When a loaded delivery cart rolls back into a wall, its thin plastic tail must not take the blow. Something between tail and frame has to.

- Frame side: a steel tube across the cart, its rear face 320 wide and 20 high. This face is the datum.
- Tail side: a bowed plastic apron. Its inner face leans: in the middle it is about 70 behind the datum at the tube's lower edge and 76 at its upper edge. At 160 to either side it is about 51 behind. It reaches 18 above and 54 below the tube's middle.
- The tail comes off with the part in it, so the part may not be tied to the tube.
- Energy: 38 J, from 85.5 kg at 3.4 km/h. The frame should see no more than 2 kN.
- It must recover after a bump and soak up no water.
- Volume: 20 a year.

Firm closed-cell foam absorbs the blow, springs back and takes up no water. Only the part right behind the tube works: 320 × 20 mm at 0.25 MPa gives 1.6 kN, under the limit. The stroke is then 38 J / 1.6 kN = 24 mm, plus about 6 because the bowed middle meets a wall first, and about 3 because the apron leans by 6 over the tube's height: 33 mm in all.

The foam uses all the depth there is at its lower edge. It is 68 mm deep in the middle and 49 at the ends, so 33 mm squeezes the middle by just less than half. Its face is one arc through these three points, close to the apron's bow at the foam's lower edge, and is glued to the apron. But the face is cut square and the apron leans away from it: at the top a gap of about 7 mm is left in the middle, and 2 to 3 at the ends. A thin film of glue would hold the lower edge only, so the whole face is bedded in an elastic, gap-filling adhesive that fills this wedge, 20 to 25 ml of it. It is a two-part one: an adhesive that cures from the damp of the air would stay soft for weeks, 25 mm deep between two tight faces. A block holds the foam level until the bed has set. The bed hardly yields at 0.25 MPa, so the stroke stays in the foam. It takes its shape from the gap, and the model below is the foam alone. Its straight back stays 1 mm off the tube, so the tail comes away freely.

Cut from 25 mm sheet, it overlaps the tube by 2.5 mm above and below. The whole shape then lies in one flat outline, which a laser cuts without a tool.

The part in FreeCAD (millimetres):

```python
"""Tail buffer. y points forward from the rear axle, and the datum, the tube's rear face, is at y = RAIL_REAR. z = 0 is the foam's underside, 12.5 below the tube's middle."""

import FreeCAD as App
import Part
from FreeCAD import Vector

RAIL_REAR = -145
CROSS_L = 320
BUFFER_T = 25
BUFFER_GAP = 1
TAIL_BUFFER = (RAIL_REAR - BUFFER_GAP, -195, -214)


def buffer(back, ends, middle):
    """Firm closed-cell foam, behind the cross tube. Two-part elastic adhesive fills the wedge between its square face and the leaning apron."""
    half = CROSS_L / 2
    face = Part.Arc(Vector(-half, ends, 0), Vector(0, middle, 0), Vector(half, ends, 0)).toShape()
    sides = Part.makePolygon([
        Vector(half, ends, 0),
        Vector(half, back, 0),
        Vector(-half, back, 0),
        Vector(-half, ends, 0),
    ])
    profile = Part.Face(Part.Wire([face] + sides.Edges))
    return profile.extrude(Vector(0, 0, BUFFER_T))


result = buffer(*TAIL_BUFFER)
Part.show(result)
```
